- Carries a motor's magnet ring on its shaft, and passes its torque; 300 are needed a year.
- Datum: front face of the shaft's flange. The flange is 84 across, with six M8 threads on a 68 circle and a 6 mm dowel of unhardened steel (ISO 2338) at 30°, standing 13 proud. In front of it the shaft is 51.96 across.
- Magnet ring: inner flange from −3 to +7, bore 192, twelve M6 threads on a 206 circle; the ring's bore in front of that flange is 220.
- Torque: 350 N m at peak, and an estimated 1,270 N m for an instant when the output hits its stop.
- The air gap is only about 0.7 mm, so the ring must run true.
- Low inertia matters, since a pilot feels it.

Running true comes first: bore, both seating faces and the ring's pilot are turned in one chucking. The hub is 6061-T6, because a steel one would add inertia that the pilot feels.

It is 16 mm thick at the boss, where the M8 screws clamp, 12 mm in the web and 9 mm at the rim. Six 42 mm windows lighten the web and leave spokes 29 mm wide at their narrowest. A pilot 191.85 across enters the ring's bore by 3 mm.

Six M8 screws of class 12.9, at about 29 kN each, hold 6 × 29,000 × 0.15 × 0.034 = 890 N m by friction. That covers the peak torque two and a half times, but only while the preload lasts. Bare heads, 13 mm across on 9 mm holes, would press on 69 mm² with 420 MPa, and 6061-T6 yields at about 275, so each head gets a hardened washer 16 mm across and 1.6 mm thick. It presses on 137 mm² with about 210 MPa. It clears the shaft by only 0.02 mm, but its bore of 8.4 mm lets it move 0.2 mm outward. The screws, M8 × 25, still reach 25 − 16 − 1.6 = 7.4 mm into the flange. In a stop at 1,270 N m the dowel must take the rest, about 11 kN, which is to be tested. That is 11,000 / 28.3 = 390 MPa in shear, which may cut an unhardened dowel, so the shaft's designer is asked to fit a through-hardened one of the same size, 6 × 24 (ISO 8734), in its place; the hub's slot suits both. It sits in a radial slot with 0.02 mm of side play, so it cannot push the hub off its centre.

The model, in CadQuery:

```python
"""Rotor hub."""

import math
import cadquery as cq

CLEAR = {2.5: 2.9, 3: 3.4, 4: 4.5, 5: 5.5, 6: 6.6, 8: 9, 10: 11}
EDGE = 0.5  # lead-in chamfers and broken edges
WIDE_SLIP = 0.15
DOWEL_PLAY, DOWEL_SLOT = 0.02, 2  # the bore centres the hub, so the dowel enters a radial slot, so much wider and longer than itself
RING_FLANGE_R = 96
FLANGE_FRONT = 7
RING_SCREWS, RING_SCREW_R = 12, 103
HUB_R, HUB_BOSS_R, HUB_WEB, HUB_FACE = 109.5, 44, 4, 16
HUB_SCREWS = 6  # M8, each with a hardened washer 16 x 1.6 under its head
HUB_SCREW_R = 34
HUB_DOWEL_ANGLE = 30
HUB_DOWEL_D = 6
HUB_WINDOW_D, HUB_WINDOW_R = 42, 71
SHAFT_R = 26


def polar(r, angle):
    return r * math.cos(math.radians(angle)), r * math.sin(math.radians(angle))


def chamfered(corners):
    """Corners (r, z), or (r, z, chamfer), as a plain list of points."""
    points = []
    for k, (r, z, *size) in enumerate(corners):
        for other in (corners[k - 1], corners[(k + 1) % len(corners)]) if size else ():
            share = size[0] / math.dist((r, z), other[:2])
            points.append((r + (other[0] - r) * share, z + (other[1] - z) * share))
        if not size:
            points.append((r, z))
    return points


HUB_PILOT_R = RING_FLANGE_R - WIDE_SLIP / 2
HUB_SECTION = [
    (SHAFT_R, 0, 2 * EDGE), (HUB_BOSS_R, 0), (HUB_BOSS_R + HUB_WEB, HUB_WEB), (HUB_PILOT_R, HUB_WEB, EDGE), (HUB_PILOT_R, FLANGE_FRONT),
    (HUB_R, FLANGE_FRONT, EDGE), (HUB_R, HUB_FACE, EDGE), (SHAFT_R, HUB_FACE)]

hub = (
    cq.Workplane("XZ")
    .polyline(chamfered(HUB_SECTION))
    .close()
    .revolve(360, (0, 0), (0, 1))
)

hub = (
    hub.copyWorkplane(cq.Workplane("XY"))
    .polarArray(HUB_WINDOW_R, HUB_DOWEL_ANGLE, 360, HUB_SCREWS)
    .circle(HUB_WINDOW_D / 2)
    .cutBlind(HUB_FACE)
    .polarArray(HUB_SCREW_R, 0, 360, HUB_SCREWS)
    .circle(CLEAR[8] / 2)
    .cutBlind(HUB_FACE)
    .pushPoints([polar(HUB_SCREW_R, HUB_DOWEL_ANGLE)])
    .slot2D(HUB_DOWEL_D + DOWEL_SLOT, HUB_DOWEL_D + DOWEL_PLAY, HUB_DOWEL_ANGLE)
    .cutBlind(HUB_FACE)
    .polarArray(RING_SCREW_R, 0, 360, RING_SCREWS)
    .circle(CLEAR[6] / 2)
    .cutBlind(HUB_FACE)
)

result = hub
```
